Holds motor, worm and gears of one wheel drive in a window cleaning robot. Datum: wheel axis x = y = 0, glass z = 0; mm.
- Base: floor z 22–24, holes Ø16.1 at the axis and Ø7.8 at P (18.3, 19.1). Posts to z 41.7 with 2.9 screws at (48.5, 9), (−5.2, 26.5), (−15.5, −22.1).
- Bush Ø12, its Ø16 flange seated at z 28.5.
- Pin Ø4 × 24 at P, from z 22.3; pinion above z 26.5.
- Output gear Ø42, z 26.8–34.8; worm wheel Ø33.8 on P, z 35.5–41.5.
- Motor axis along y at x 38, z 38.5; face y 0, boss Ø10, two M2.5 screws 16 apart, one above the other.
- Ball bearing Ø10 × 4 on that axis, y 30.55–34.55: 39 N thrust either way.
- Gear force 105 N.
- A cap closes the top at z 43.5.
- Greased, in damp air; 120,000 a year.

Three axes must keep their distances under 105 N, so one stiff moulding carries them all: glass-filled nylon, injection moulded. One core forms the seats of pin and bearing, which helps the worm's mesh.

- Walls are 1.8 mm, but 1.0 mm at the two outer corners of the bearing's block and 0.9 mm between the inner corner of the bearing's slot and the worm wheel's room, and follow the gears with 0.5 to 0.7 mm of clearance.
- The bearing drops from above into a slot between two lips, which take the thrust both ways; the cap then shuts it in.
- The motor's holes can't be drawn upward, and at the mouth of the bearing's slot the wall is too upright for the mould's halves to shut on, so the mould has two slides. A slot under the bearing lets a driver reach the motor's lower screw.
- Bush and pin are pressed into bores 0.09 and 0.04 mm under size. The pin is gripped over less than 4 mm, so the cap must bear its other end.
- Bosses under the floor enter the base's two holes and set place and angle.
- Two pegs with crush ribs locate the cap.

The model, in build123d:

```python
"""Gear housing."""

import math
from build123d import *

WALL = 2  # outer mouldings
INNER_WALL = 1.8  # hidden mouldings
DRAFT = 1
PIN_DRAFT = 0.6  # walls and slots
CORNER, ROOT = 0.9, 0.7  # roundings inside: CORNER round the floor, the sum of both at upright edges
LARGE = dict(d=2.9, head=5.5, high=2.4, pilot=2.3, clear=3.2, boss=6)
BASE_Z = 22  # underside of the base
FLOOR_Z = BASE_Z + WALL
MESH_PLAY = 0.05
END_PLAY = 0.2
WORM_MODULE = 0.8
WORM_TEETH = 40
WORM_PITCH_D = 7
LEAD_ANGLE = math.degrees(math.asin(WORM_MODULE / WORM_PITCH_D))
LEAD = math.pi * WORM_MODULE / math.cos(math.radians(LEAD_ANGLE))
WORM_WHEEL_R = WORM_TEETH * LEAD / math.tau  # pitch radius
SPUR_MODULE = 1
PINION_TEETH = 12
PINION_SHIFT = 0.4
GEAR_TEETH = 40
SPUR_CENTRES = SPUR_MODULE * ((PINION_TEETH + GEAR_TEETH) / 2 + PINION_SHIFT) + MESH_PLAY
WORM_X, WORM_Z = 38, 38.5  # the motor's axis; its face lies on y = 0
PIN_X = WORM_X - WORM_PITCH_D / 2 - WORM_WHEEL_R - MESH_PLAY
PIN_Y = math.sqrt(SPUR_CENTRES**2 - PIN_X**2)
PIN_D = 4
PIN_Z = 22.3
PIN_BOSS_D = 7.6
PIN_GRIP = 0.04
WORM_MESH = 11.5
BEARING_Y, BEARING_D, BEARING_W, BEARING_SLOT = PIN_Y + WORM_MESH, 10, 4, 7  # ball bearing 623: takes the worm's side load, and its thrust both ways
PINION_Z = 26.5
BUSH_D = 12
BUSH_FLANGE_D = 16
BUSH_GRIP = 0.09  # the output gear's hub keeps both bushes in their seats
LOWER_BUSH_Z = 28.5
CASE_R, CASE_PIN_R, CASE_Z, CASE_TOP = 21.7, 17.6, FLOOR_Z + 0.3, WORM_Z + BEARING_D / 2  # the housing's inner radii about the wheel's axis and the pin, its underside and its top
EAR_R, EAR_ANGLES, MOTOR_EAR = 27, (101, 235), (48.5, 9)
CAP_PEGS, CAP_PEG_D, CRUSH_RIB = [(-22.5, -10.5), (46, 21.5)], 2.5, 0.15  # they locate the cap, by a hole and a slot; their ribs give, and take up the scatter
MOTOR_BOSS_D = 10
MOTOR_SCREW_R = 8
MOTOR_PLATE_W = 15
MOTOR_CLEAR = 2.8


def lean(height, angle=DRAFT):
    return abs(height) * math.tan(math.radians(angle))


def polar(r, angle, y=0):
    return r * math.cos(math.radians(angle)), y + r * math.sin(math.radians(angle))


def peg(d, z0, z1, angle=PIN_DRAFT, mode=Mode.ADD):
    """A round boss or hole of diameter d at z0, which narrows toward z1 (widens, if the angle is negative)."""
    ends = (d / 2, d / 2 - lean(z1 - z0, angle))[:: 1 if z1 > z0 else -1]
    with Locations((0, 0, (z0 + z1) / 2)):
        if angle:
            Cone(*ends, abs(z1 - z0), mode=mode)
        else:
            Cylinder(d / 2, abs(z1 - z0), mode=mode)


def drafted(outline, z0, z1, angle=DRAFT):
    """A prism that narrows from z0 to z1. outline(inset) draws its section."""
    with BuildPart() as prism:
        for z, inset in ((z0, 0), (z1, lean(z1 - z0, angle))):
            with BuildSketch(Plane.XY.offset(z)):
                outline(inset)
        loft(ruled=True)
    return prism.part


def rib(length, width, z0, z1, angle=PIN_DRAFT, corner=0):
    """A drafted bar along x that narrows from z0 to z1."""
    if corner:
        return drafted(lambda i: RectangleRounded(length - 2 * i, width - 2 * i, corner - i), z0, z1, angle)
    return drafted(lambda i: Rectangle(length - 2 * i, width - 2 * i), z0, z1, angle)


def profile(corners):
    """A face through corners (a, b) or (a, b, rounding)."""
    with BuildSketch() as face:
        with BuildLine():
            Polyline(*[c[:2] for c in corners], close=True)
        make_face()
        for c in corners:
            if len(c) > 2 and c[2] > 0:
                fillet(face.vertices().sort_by_distance((*c[:2], 0))[0], c[2])
    return face.sketch


CASE_EARS = [(MOTOR_EAR, 0), *[(polar(EAR_R, angle), angle) for angle in EAR_ANGLES]]  # place, and the way it stands out
EARS = [place for place, _ in CASE_EARS]
PIN = (PIN_X, PIN_Y)
PEG_ANGLE = math.degrees(math.atan2(CAP_PEGS[1][1] - CAP_PEGS[0][1], CAP_PEGS[1][0] - CAP_PEGS[0][0]))
ON_MOTOR = Plane((WORM_X, 0, WORM_Z), x_dir=(-1, 0, 0), z_dir=(0, 1, 0)).location


def case_outline(t):
    """The gear housing in plan, t outside its inner face: a round for each gear, a bay for the worm, and outside a block for its bearing."""
    x1, y0, y1 = WORM_X + BEARING_D / 2 + t, WALL - 0.1 - t, BEARING_Y - INNER_WALL + t
    with Locations(PIN):
        Circle(CASE_PIN_R + t)
    with Locations((PIN_X, y0 - WALL)):
        Rectangle(2 * CASE_PIN_R, 2 * WALL, mode=Mode.SUBTRACT)
    Circle(CASE_R + t)
    with Locations(((PIN_X + x1) / 2, (y0 + y1) / 2)):
        Rectangle(x1 - PIN_X, y1 - y0)
    if t > INNER_WALL * 0.7:
        with Locations((WORM_X, BEARING_Y - BEARING_W / 2)):
            RectangleRounded(BEARING_D + 2 * t, 3 * BEARING_W + 2 * t, t + 1.7)


def with_ears(t):
    case_outline(t)
    for place, angle in CASE_EARS:
        with Locations(Pos(place) * Rot(0, 0, angle) * Pos(-2.5, 0)):
            SlotCenterToCenter(5, LARGE["boss"] + 1)
    with Locations(*CAP_PEGS):
        Circle(CAP_PEG_D / 2 + INNER_WALL)
    with Locations(*EARS):
        Circle(LARGE["clear"] / 2, mode=Mode.SUBTRACT)


def case_body(t, z):
    def outline(inset):
        with BuildSketch() as plan:
            case_outline(t - inset)
            if t == 0:
                fillet(plan.vertices(), CORNER + ROOT - inset)
        add(plan.sketch)

    with BuildPart() as body:
        add(drafted(outline, CASE_TOP, z, PIN_DRAFT))
        fillet(body.faces().sort_by(Axis.Z)[0].edges(), CORNER + 0.6 * t)
    return body.part


def upright_slot(width, y0, y1, z):
    """A slot along the worm's axis from y0 to y1, half round about z and open at the top of the housing."""
    with BuildPart() as slot:
        with Locations((WORM_X, (y0 + y1) / 2)):
            add(rib(width, y1 - y0, z, CASE_TOP, -PIN_DRAFT))
            with Locations((0, 0, z)):
                Cylinder(width / 2, y1 - y0, rotation=(90, 0, 0))
    return slot.part


def locating_peg():
    """Pointed, with four crush ribs."""
    top, r = CASE_TOP + INNER_WALL, CAP_PEG_D / 2
    with BuildPart() as ribbed:
        with BuildSketch(Plane.XY.offset(CASE_TOP)):
            Circle(r - CRUSH_RIB)
            with PolarLocations(r - 2 * CRUSH_RIB, 4, PEG_ANGLE):
                Circle(2 * CRUSH_RIB)
        extrude(amount=INNER_WALL + 1)
        peg(CAP_PEG_D - 1 + 2 * lean(INNER_WALL + 1, 25), CASE_TOP, top + 1, 25, Mode.INTERSECT)
    return ribbed.part


half, screw_z, floor = MOTOR_PLATE_W / 2, WORM_Z + MOTOR_SCREW_R, CASE_Z + INNER_WALL
with BuildPart() as plate:  # carries the motor
    with BuildSketch(Plane.XZ), Locations((WORM_X, 0)):
        add(profile([(0.4 - half, CASE_Z), (half - 0.4, CASE_Z), (half, CASE_TOP), (4, screw_z + 3.5, 3), (-4, screw_z + 3.5, 3), (-half, CASE_TOP)]))
    extrude(amount=-2 * WALL)
    split(bisect_by=Plane((0, WALL, screw_z), z_dir=Vector(0, -1, 0).rotate(Axis.X, PIN_DRAFT)))
with BuildPart() as housing:
    add(case_body(INNER_WALL, CASE_Z))
    with BuildSketch(Plane.XY.offset(CASE_TOP)):
        with_ears(INNER_WALL - 0.2)
    extrude(amount=-INNER_WALL)
    add(case_body(0, floor), mode=Mode.SUBTRACT)
    add(plate.part)
    with Locations(*CAP_PEGS):
        add(locating_peg())
    peg(BUSH_FLANGE_D, floor, LOWER_BUSH_Z, DRAFT)
    peg(BUSH_FLANGE_D, CASE_Z, BASE_Z + 0.3, DRAFT)  # pilot in the base
    peg(BUSH_D - BUSH_GRIP, BASE_Z, LOWER_BUSH_Z, 0, Mode.SUBTRACT)
    peg(BUSH_D + 0.8, LOWER_BUSH_Z, LOWER_BUSH_Z - 0.5, 45, Mode.SUBTRACT)
    with Locations(PIN):
        peg(PIN_BOSS_D, floor, PINION_Z - END_PLAY, DRAFT)
        peg(PIN_BOSS_D, CASE_Z, PIN_Z - 1.2, DRAFT)  # clocks the housing in the base
        peg(PIN_D - PIN_GRIP, PIN_Z, PINION_Z, 0, Mode.SUBTRACT)
        peg(PIN_D + 0.6, PINION_Z - END_PLAY, PINION_Z - END_PLAY - 0.4, 45, Mode.SUBTRACT)
    # the bearing drops in between two lips, and the cap closes on it; the driver reaches the motor's lower screw through the slot under it
    add(upright_slot(BEARING_D + 0.02, BEARING_Y - 0.02, BEARING_Y + BEARING_W + 0.02, WORM_Z), mode=Mode.SUBTRACT)
    add(upright_slot(BEARING_SLOT, BEARING_Y - 2 * WALL, BEARING_Y + BEARING_W + 2 * WALL, WORM_Z - MOTOR_SCREW_R), mode=Mode.SUBTRACT)
    with Locations(ON_MOTOR):
        peg(MOTOR_BOSS_D + 0.1, 0, WALL + 0.5, 0, Mode.SUBTRACT)
        with GridLocations(0, 2 * MOTOR_SCREW_R, 1, 2):
            peg(MOTOR_CLEAR, 0, WALL, 0, Mode.SUBTRACT)
        with Locations((0, -MOTOR_SCREW_R)):  # the lower screw's seat
            peg(5.6, WALL, WALL + 1, 0, Mode.SUBTRACT)

result = housing.part
```
